Users of a kitchen scale change its four AA cells through an opening in the underside. This part closes it.

- The opening's recess is 71.4 x 73.4 mm and 1.8 mm deep, and the door should lie flush.
- Heights run from the scale's underside. Behind one of the recess's 71.4 mm edges, the floor's top is at 2.2 mm, reached through two slots 9 mm wide, 14 mm either side of the centreline.
- At the opposite end is a slot 16 mm wide. It ends 5.4 mm beyond the door's edge at a ledge whose top is at 5.2 mm, next to a hollow for a fingertip.
- Above that slot, 20 mm of height is free.
- The door carries the cells, about 1 N, and must open without tools, hold when the scale is picked up, and not lose any loose pieces.
- 50,000 a year, from a mould without side cores.

One ABS moulding does the closing, the hinging and the latching, so there is nothing loose to lose. The plate is 71 x 73 x 1.8 mm, which leaves 0.2 mm all round.

Two tabs, 8 mm wide, reach 1.8 mm past one edge and hook over the floor with 0.3 mm of play. At the other edge stands a latch. A short straight finger would be stiff, so I use the free height: a loop 14 mm wide, with legs 1.8 mm thick near the top, rises 18.8 mm and comes back down, and both legs bend. Its barb catches 0.8 mm of the ledge, and a slope above it lets the door snap shut.

The outer leg ends flush with the underside, where a fingertip in the hollow pushes it back. The 2.2 mm gap between the legs is more than the barb's 0.8 mm needs, and the door's edge then stops the outer leg. The mould reaches the barb and the tabs from the outer face, through the slots' own space, so no side core is needed.

The part in CadQuery (millimetres):

```python
"""Battery door."""

import cadquery as cq

DRAFT = 1
WALL = 2.2
BAY_L = 58
CELL_PITCH = 15
DOOR_T, DOOR_RIM, TAB_X, TAB_W, TAB_L = 1.8, 6.5, 14, 8, 1.8
LATCH_W = 14
LOOP_H = 17
LOOP_T = 1.8
LATCH_GAP = 2.2
BARB = 0.8
DISH_H = 3
BAY_W = 4 * CELL_PITCH
DOOR_L, DOOR_W = BAY_L + 2 * DOOR_RIM, BAY_W + 2 * DOOR_RIM
LATCH_REACH = 5.4
CATCH_Z = WALL + 0.3
BARB_Z = DISH_H + CATCH_Z
LATCH_PLANE = cq.Plane((0, -DOOR_W / 2, 0), (0, -1, 0), (-1, 0, 0))  # x out from the door's edge, y up


def latch_draft():
    """The latch's drafted sides."""
    return (
        cq.Workplane("XY", origin=(0, 0, -2))
        .rect(LATCH_W, 2 * DOOR_W)
        .extrude(LOOP_H + 6, taper=DRAFT)
    )


# springy loop; the door's edge stops its tip
back, tip, top = LATCH_REACH - 0.1, LATCH_REACH + BARB, LOOP_H + LOOP_T
latch = (
    cq.Workplane(LATCH_PLANE)
    .workplane(offset=-LATCH_W)
    .polyline([
        (-LOOP_T - 0.2, 0), (0, 0), (0, DOOR_T), (0.2, LOOP_H), (1.8, LOOP_H), (LATCH_GAP, 0),
        (back - 0.1, 0), (back, BARB_Z), (tip, BARB_Z), (tip, BARB_Z + 0.5),
        (2 + LOOP_T, BARB_Z + 6), (1.8 + LOOP_T, top), (0.2 - LOOP_T, top),
    ])
    .close()
    .extrude(2 * LATCH_W)
)
latch = latch.edges("|X").edges(">>Z[-2]").fillet(0.7)
latch = latch.edges("|X").edges(">Z").fillet(0.7 + LOOP_T)
latch = latch.intersect(latch_draft())

door = (
    cq.Workplane("XY")
    .box(DOOR_L, DOOR_W, DOOR_T, centered=(True, True, False))
    .edges("|Z").fillet(2)
    .union(latch)
)

for s in (-1, 1):  # tabs that hook over the floor
    tab = (
        cq.Workplane("YZ", origin=(s * TAB_X - TAB_W / 2, DOOR_W / 2, CATCH_Z))
        .polyline([
            (-1.3, DOOR_T - CATCH_Z), (0, DOOR_T - CATCH_Z), (0, 0), (1.2, 0),
            (TAB_L, 0.2), (TAB_L, 1.2), (-1.1, 1.2),
        ])
        .close()
        .extrude(TAB_W)
    )
    door = door.union(tab)

result = door
```
